The shaft in question turns the hook that holds a canister under a drone. Measure along it from the hook's middle. The hook is 8 mm thick and is locked to the shaft by an M4 set screw at 0. Plain bushes of 8 mm bore support it from 4.4 to 11.4 mm on both sides. On the servo side the horn's face is at 20 mm; two screw heads, 5.5 mm across and 3 mm high, stand out of it towards the hook on a 14 mm circle. They must push the shaft open, yet leave the hook free to swing 45° by itself when a canister is lifted in. Seen from the servo, the hook opens anticlockwise; when it is shut, both heads and the set screw lie in one plane with the shaft's axis. On the other side a return spring of 9.2 mm bore fills 11.6 to 20 mm, and its free end needs something to bear on at 23 mm. The hook carries up to 735 N; opening takes 1.9 N m. Rain and fire powder get in. 200 a year.

Nearly everything here is round, so I turn it from 303 stainless, which machines easily and doesn't rust in the bushes. The shaft is 7.96 mm. With 735 N on an 8 mm wide hook between bushes 15.8 mm apart, it bends with 2.2 N m, about 45 MPa.

The servo end is a flange 20 mm across and 3 mm thick, its face 0.4 mm short of the horn. Two notches in it take the screw heads. Each notch gives its head 55° of free travel, more than the hook's 45°, so a rising canister moves the hook and not the servo. When the servo turns, each head pushes with 1.9 N m / (2 × 7 mm) = 136 N. The notches stay 0.5 mm clear of the heads towards the shaft's core, so a servo mounted slightly off centre doesn't bind.

A flat 5 mm long seats the set screw. At 23 mm an M3 cross thread takes a screw whose head catches the spring.

CAD program (CadQuery, mm):

```python
"""Hook shaft. Along z. The heads of the horn's two screws stand in the notches of its flange."""

import math

import cadquery as cq

DOG_HEAD, DOG_PLAY = 5.5, 55  # the horn only pushes: a rising lug swings the hook aside without turning the servo
DOG_ROOM, DOG_DEPTH = 0.5, 3.3  # the dogs stay clear of the shaft's core, wherever the servo sits on its screws
COIL_L = 8.4
HOOK_SHAFT_D = 8
CHEEK_OUT = 11.4
HORN_D, HORN_T, HORN_FACE, DOG_GAP = 20, 3, 20, 0.4  # standard servo: 25-tooth disc horn
HORN_R = 7  # standard servo: M3 on a 14 circle
HORN_HOLES = [(HORN_R, 0), (-HORN_R, 0)]
COIL_X = -CHEEK_OUT - 0.2
COIL_SCREW_X = COIL_X - COIL_L - 3


def swung(x, y, angle):
    """The point (x, y) turned about the origin."""
    a = math.radians(angle)
    return x * math.cos(a) - y * math.sin(a), x * math.sin(a) + y * math.cos(a)


HOOK_FLAT = HOOK_SHAFT_D / 2 - 0.8
HOOK_SHAFT_END, DOG_FACE = COIL_SCREW_X - 4, HORN_FACE - DOG_GAP

r, low, rim, under, root = HOOK_SHAFT_D / 2 - 0.02, HOOK_SHAFT_END, HORN_D / 2, DOG_FACE - HORN_T, HORN_R - DOG_ROOM
shaft = (
    cq.Workplane("XZ")
    .polyline([(0, low), (r - 0.5, low), (r, low + 0.5), (r, under), (rim, under), (rim, DOG_FACE), (0, DOG_FACE)])
    .close()
    .revolve(360, (0, 0), (0, 1))
)
shaft = shaft.cut(cq.Workplane("XY").box(4, HOOK_SHAFT_D, 5).translate((-HOOK_FLAT - 2, 0, 0)))

# one notch, open past the rim
half = DOG_HEAD / 2
notch = (
    cq.Workplane("XY", origin=(0, 0, DOG_FACE))
    .moveTo(rim + 2, half)
    .lineTo(root, half)
    .tangentArcPoint((root - half, 0), relative=False)
    .tangentArcPoint(swung(root - half, 0, -DOG_PLAY), relative=False)
    .tangentArcPoint(swung(root, -half, -DOG_PLAY), relative=False)
    .lineTo(*swung(rim + 2, -half, -DOG_PLAY))
    .threePointArc(swung(rim + 4, 0, -DOG_PLAY / 2), (rim + 2, half))
    .close()
    .extrude(-DOG_DEPTH)
)
for i in range(len(HORN_HOLES)):
    shaft = shaft.cut(notch.rotate((0, 0, 0), (0, 0, 1), i * 360 / len(HORN_HOLES)))

screw_hole = cq.Workplane("YZ", origin=(0, 0, COIL_SCREW_X)).circle(1.5).extrude(HOOK_SHAFT_D, both=True)

result = shaft.cut(screw_hole)
```
